A drone's rescue parachute lies packed in an open box, and this piece keeps rain out until the gas generator throws it off. The box's rim lies at z 785 in the airframe's frame and encloses x -217 to -50 and y ±120, with its corners cut at 34 mm; the rim carries 3.2 mm holes for nylon push rivets at (-204.5, ±107.5) and (-53, ±98), each of which lets go at about 60 N, while two 5 mm risers leave forward over the rim at y ±80. The pack bulges 21.7 mm above the rim and slopes down to about 13 mm at the rear, nothing stands over it up to z 850, and 2,000 a year are wanted.

The lid must be light, stay shut in rotor wash and leave without jamming. I mould it in PC-ABS with a 2.2 mm wall, parted under its flange.

It is a shallow dome 24 mm high, with 4 degrees of draft on its sides. The rear third of the top slopes down to the rear edge and sheds water there; the rest is flat. A flange 2.5 mm thick reaches 9 mm out over the box's rim and takes the four rivets in 3.4 mm holes. They hold 4 x 60 = 240 N. Over 0.038 m² of lid, about 6 kPa from the generator pulls them all.

Two notches in the front edge, 6.5 mm wide and 5.5 high, let the 5 mm risers out without pinching them, so the lid isn't tied to the lines when it flies off. Round each riser they would leave some 14 mm² open to driven rain, so I have this gap filled with soft putty when the lid is fitted. It is a kind that never sets, so it parts as the lid lifts; it is renewed each time the parachute is repacked. The upper edges are rounded to 2.5 mm. Six small blocks stand along the sides and the rear, and the top has a recess 0.8 mm deep, which leaves 1.4 mm of wall there. Solid blocks would be 4.2 mm thick at the sides and 5.7 mm at the rear with the wall behind them, and would sink, so they are hollowed from inside to a 2.2 mm wall. The hollows are open below, where the mould's core draws out.

CAD program (CadQuery, mm):

```python
"""Parachute lid. The gas generator pulls its four nylon rivets, 60 N each, and throws it off."""

import math
import cadquery as cq

BOTH = (1, -1)


def tan(angle):
    return math.tan(math.radians(angle))


def across_x(half):
    """An outline's corners with their mirror images across the x axis."""
    return half + [(x, -y) for x, y in half[::-1]]


CHUTE_X, CHUTE_Y, CHUTE_Z, CHUTE_CORNER, CHUTE_RIM, SHELL = (-217, -50), 120, (598, 785), 34, 10, 2.2
CHUTE_RIVETS = [(x, side * y) for x, y in ((CHUTE_X[0] + 12.5, CHUTE_Y - 12.5), (CHUTE_X[1] - 3, CHUTE_Y - 22)) for side in BOTH]
RISERS = [(-19, side * 80) for side in BOTH]
RISER_D = 5


def chute_plan(grown=0, corner=CHUTE_CORNER):
    x0, x1, y = CHUTE_X[0] - grown, CHUTE_X[1] + grown, CHUTE_Y + grown
    corner += grown * (2 - math.sqrt(2))
    points = across_x([(x1, y - corner), (x1 - corner, y), (x0 + corner, y), (x0, y - corner)])
    return cq.Sketch().polygon(points + points[:1]).vertices().fillet(8 + min(grown, 0))


CHUTE_RIBS = [(x, side * (CHUTE_Y - 2.5)) for x in (CHUTE_X[0] + CHUTE_CORNER + 6, CHUTE_X[1] - CHUTE_CORNER - 12) for side in BOTH] + [(CHUTE_X[0] + 2.5, side * 60) for side in BOTH]
RIVET_D = 3.2

rim = CHUTE_Z[1]
rim_plane = cq.Workplane("XY", origin=(0, 0, rim))


def lid_body(wall=0):
    """The drafted block with its sloping facet, each face moved inward by the wall."""
    block = rim_plane.placeSketch(chute_plan(-wall)).extrude(24 - wall, taper=4)
    facet = cq.Plane(origin=(CHUTE_X[0], 0, rim + 15), xDir=(0, 1, 0), normal=(-1, 0, tan(82)))
    return block.cut(cq.Workplane(facet).workplane(offset=-wall).rect(600, 600).extrude(100))


def riser_notches():
    """Soft putty fills them round the risers when the lid is fitted."""
    return (
        rim_plane.pushPoints([(CHUTE_X[1], y) for _, y in RISERS])
        .rect(30, RISER_D + 1.5)
        .extrude(RISER_D + 0.5, taper=3)
    )


lid = lid_body().edges().filter(lambda e: e.BoundingBox().zmin > rim + 10).fillet(2.5)
lid = lid.union(rim_plane.placeSketch(chute_plan(CHUTE_RIM - 1, CHUTE_CORNER - 8)).extrude(2.5, taper=3))

rib = cq.Sketch().rect(12, 9).vertices().fillet(2)
lid = lid.union(rim_plane.pushPoints(CHUTE_RIBS).placeSketch(rib).extrude(11, taper=4))
lid = lid.cut(lid_body(SHELL)).cut(riser_notches())

# hollow, so that they don't sink
lid = lid.cut(
    rim_plane.pushPoints(CHUTE_RIBS)
    .rect(12 - 2 * SHELL, 9 - 2 * SHELL)
    .extrude(11 - SHELL, taper=4)
)

panel = cq.Sketch().rect(96, 190).vertices().fillet(16)
lid = lid.cut(
    cq.Workplane("XY", origin=(CHUTE_X[1] - 62, 0, rim + 24))
    .placeSketch(panel)
    .extrude(-0.8, taper=30)
)
lid = lid.cut(rim_plane.pushPoints(CHUTE_RIVETS).circle((RIVET_D + 0.2) / 2).extrude(2.5))

result = lid
```
